Needed: the bottom of a sliding drawer that carries an aeroplane's battery and a camera looking down.

Datum: x aft from the drawer's front end, y from its centre line, in mm.

- Sides: 3 thick, inner faces at y = ±40, with slots 16 long centred on x = 40, 108, 184 and 270.
- Cross walls: 3 thick, front faces at x = 4, 207 and 330, each with a foot 32 wide.
- Battery between the first two walls: 71 to 77 wide, at least 184 long, 1.55 kg to 2.1 kg.
- Camera between the last two: up to 1.5 kg, 71 wide, lens up to 35 across on x = 270.
- Straps: 20 wide, 1 thick, round load and bottom at x = 62, 150, 232 and 308.
- The nose cover's inside narrows to y = ±38 at x = 0 and ±47 at x = 30.
- The drawer ends by x = 340.
- Landing shock: 5 g.
- 2,000 a year.

At 5 g the heaviest battery presses with 103 N on a panel that spans 80 mm between the sides. That is a light load for 3 mm plywood, and a laser cuts all the slots in one pass.

It is light enough to open two windows 44 mm wide under the battery. The 98 mm of length left beside them sees 103 × 80 / 8 = 1030 N mm, or about 7 MPa. A 44 mm hole at x = 270 clears the lens.

Tenons 16 mm long go through the sides, and three slots take the feet of the walls. Each strap has a notch 22 mm long in both edges, cut in to y = 35.1, so it runs close to the narrower battery and stays inside the drawer. The front corners are cut off, 30 mm long and 16 mm wide; square ones would hit the nose cover.

The model, in CadQuery:

```python
"""Battery tray. The drawer's bottom. Here x runs aft from the aeroplane's nose: the drawer's front end, the brief's x = 0, lies at x = 90."""

import cadquery as cq

PLY = 3
LASER_PLAY = 0.3  # in laser-cut slots and holes; the glue fills it
TRAY_HALF = 40
TRAY_X = (90, 427)
TRAY_CORNER = (30, 16)
TRAY_TENONS, TENON_LENGTH, TRAY_WINDOWS, LENS_HOLE = (130, 198, 274, 360), 16, [(168, 222), (256, 288)], 44
WALL_X = (94, 297, 420)
STRAP_X, PAYLOAD_STRAP_X, STRAP_WIDTH = (152, 240), (322, 398), 20
BATTERY = (184, 71, 61)
PAYLOAD_X = (WALL_X[1] + PLY + WALL_X[2]) / 2


def symmetric(half):
    """The corners of a plan that is symmetric about y = 0, anticlockwise, from those of its right side."""
    return [(x, -y) for x, y in half] + half[::-1]


def mortises(*oblongs):
    """The slots for tenons, each given as x from, to, y from, to."""
    slots = cq.Workplane("XY")
    for x0, x1, y0, y1 in oblongs:
        slots = slots.moveTo((x0 + x1) / 2, (y0 + y1) / 2).rect(abs(x1 - x0) + LASER_PLAY, abs(y1 - y0) + LASER_PLAY)
    return slots.extrude(PLY)


(front, rear), (long, wide) = TRAY_X, TRAY_CORNER
tray = (
    cq.Workplane("XY")
    .polyline(symmetric([(front, TRAY_HALF - wide), (front + long, TRAY_HALF), (rear, TRAY_HALF)]))
    .close()
    .extrude(PLY)
)
tenons = (
    cq.Workplane("XY")
    .pushPoints([(x, 0) for x in TRAY_TENONS])
    .rect(TENON_LENGTH, 2 * (TRAY_HALF + PLY))
    .extrude(PLY)
)
tray = tray.union(tenons)
tray = tray.cut(mortises(*[(x, x + PLY, -TENON_LENGTH, TENON_LENGTH) for x in WALL_X]))

# notches for the straps
notches = (
    cq.Workplane("XY")
    .pushPoints([(x, side * (BATTERY[1] / 2 + 4.6)) for x in STRAP_X + PAYLOAD_STRAP_X for side in (-1, 1)])
    .rect(STRAP_WIDTH + 2, 10)
    .extrude(PLY)
    .edges("|Z")
    .fillet(1)
)
tray = tray.cut(notches)

for x0, x1 in TRAY_WINDOWS:
    window = cq.Workplane("XY").center((x0 + x1) / 2, 0).rect(x1 - x0, LENS_HOLE).extrude(PLY).edges("|Z").fillet(8)
    tray = tray.cut(window)
tray = tray.cut(cq.Workplane("XY").center(PAYLOAD_X, 0).circle(LENS_HOLE / 2).extrude(PLY))

result = tray
```
